In a repeating dispenser, a pawl inside this part goes down 8.5 mm with the button and must be let out to a toothed rack at one of five heights. Heights are from the seat it turns on.
- Pawl: 4 mm wide. Each stroke ends with its nose at 13. At setting 1 to 5 it takes the tooth 1 to 5 mm above that, and needs a release edge 2.05 above the tooth. If the rack has ended, its tail swings out, and must be caught 5.65 below the tooth's height.
- Rack: tooth crests 10.4 mm from the axis.
- Pawl carrier: 8.65 mm radius; its 5.2 mm spigot must land at 6.5.
- Return spring: 6.8 mm outside, 5.5 inside, seated at 2.2.
- Axle: 3 mm pin, turning with this part.
- Dial: turns it in four 30° steps; 17.7 mm sleeve with two dogs, 3 mm wide, 150° apart, down to 39.
- 30 N on the landing or the catch; 20,000 a year.

The pawl slides on this part at every press, so low friction matters more than stiffness: I use acetal, injection moulded. The rack's crests limit the radius to 10 mm, which leaves 0.4 mm of air; with a 1 mm wall the bore still clears the carrier.

One window does both jobs. Its upper edge has five steps, 1 mm apart, each 2.05 mm above its tooth. Its lower edge repeats them 5.65 mm below the tooth and catches the tail. The risers stand back 5°, to allow for backlash. A single side core forms both edges, so their spacing can't shift.

A hub 6.5 mm high inside the spring ends the stroke; 30 N on about 10 mm² is 3 MPa. The axle is pressed into it with 0.08 mm. The dogs' slots are 3.3 mm wide and 0.7 mm deeper than the dogs reach, so the dial is never clamped.

The part in FreeCAD (millimetres):

```python
"""Dose cam. As it stands at the middle setting."""

import math
import FreeCAD as App
import Part
from FreeCAD import Vector

DRAFT = 0.5
LEAN = math.tan(math.radians(DRAFT))
PLAY = 0.15  # a side, between mouldings that slide
PRESS = 0.08
AXLE_D = 3
STROKE = 8.5
PITCH = 1
SETTINGS = 5
CLICK, LAP = 30, 5  # degrees between settings, and by which the cam's risers stand back to outlast the backlash
DIAL_TURN = CLICK * (SETTINGS - 1)
LEDGE_TOP = 101
DIAL_END = 140
DOG_W = 3
DOG_ANGLES = (-30, 120)
PAWL_END = 114
PAWL_DROP, SILL_DROP = 2.05, 5.65  # from the tooth that the pawl takes, up to the edge of the cam's window and down to its sill
SLEEVE_Z = 128
SPIGOT_L = 12
HUB_R = 2.6
CAM_H = 42.5
CAM_R = 10
CAM_WALL = 1
CAM_FLOOR = 2.2
DOG_SLOT_Z = DIAL_END - 0.7
CAM_FOOT_R = CAM_R - CAM_H * LEAN


def cam_bore():
    depth = CAM_H - CAM_FLOOR
    return Part.makeCone(CAM_R - CAM_WALL - depth * LEAN, CAM_R - CAM_WALL, depth, Vector(0, 0, CAM_FLOOR))


def cam_stairs(rise, lap):
    """An edge of the cam's window, seen along its middle: a step for each setting, this far above the tooth that the pawl takes."""
    risers = [(CAM_R - CAM_WALL) * math.sin(math.radians((i + 0.5) * CLICK - DIAL_TURN / 2 + lap)) for i in range(SETTINGS - 1)]
    ends = [-CAM_R, *risers, CAM_R]
    return [(y, PAWL_END + (i + 1) * PITCH + rise - LEDGE_TOP) for i in range(SETTINGS) for y in ends[i:i + 2]]


def cam_window(reach=CAM_R):
    """Its upper steps let the pawl out to the rack, each one tooth sooner. If less than a dose is left,
    the pawl swings on over the rack's end, and its tail lands on the lower step and blocks the button."""
    outline = cam_stairs(-SILL_DROP, LAP) + cam_stairs(PAWL_DROP, -LAP)[::-1]
    points = [Vector(-1.2, y, z) for y, z in outline]
    return Part.Face(Part.makePolygon(points + points[:1])).extrude(Vector(-reach, 0, 0))


def dog_slot(angle):
    depth = LEDGE_TOP + CAM_H - DOG_SLOT_Z
    outlines = []
    for z, inset in ((CAM_H, 0), (CAM_H - depth, depth * LEAN)):
        x1, x2 = CAM_R / 2 + inset, CAM_R * 1.5 - inset
        y = DOG_W / 2 + PLAY - inset
        outlines.append(Part.makePolygon([
            Vector(x1, -y, z), Vector(x2, -y, z), Vector(x2, y, z), Vector(x1, y, z), Vector(x1, -y, z)]))
    slot = Part.makeLoft(outlines, True, True)
    return slot.rotated(Vector(0, 0, 0), Vector(0, 0, 1), angle + DIAL_TURN / 2)


hub = SLEEVE_Z - SPIGOT_L - STROKE - LEDGE_TOP
shoulder = DOG_SLOT_Z - LEDGE_TOP
cam = Part.makeCone(CAM_FOOT_R, CAM_R, shoulder).fuse(
    Part.makeCone(CAM_R, CAM_R - 0.05, CAM_H - shoulder, Vector(0, 0, shoulder)))
cam = cam.makeChamfer(1, [e for e in cam.Edges if e.CenterOfMass.z < 0.001])
cam = cam.cut(cam_bore())
mouth = [e for e in cam.Edges if e.CenterOfMass.z > CAM_H - 0.001 and e.Curve.Radius < CAM_R - CAM_WALL / 2]
cam = cam.makeChamfer(0.4, mouth)
cam = cam.fuse(Part.makeCone(HUB_R + 0.05, HUB_R - 0.05, hub)).removeSplitter()
cam = cam.cut(Part.makeCylinder((AXLE_D - PRESS) / 2, hub + 2, Vector(0, 0, -1)))
cam = cam.cut(cam_window())
# The dial's dogs stop short of their slots' ends, so that the cap can't clamp the dial
for angle in DOG_ANGLES:
    cam = cam.cut(dog_slot(angle))

result = cam
Part.show(result)
```
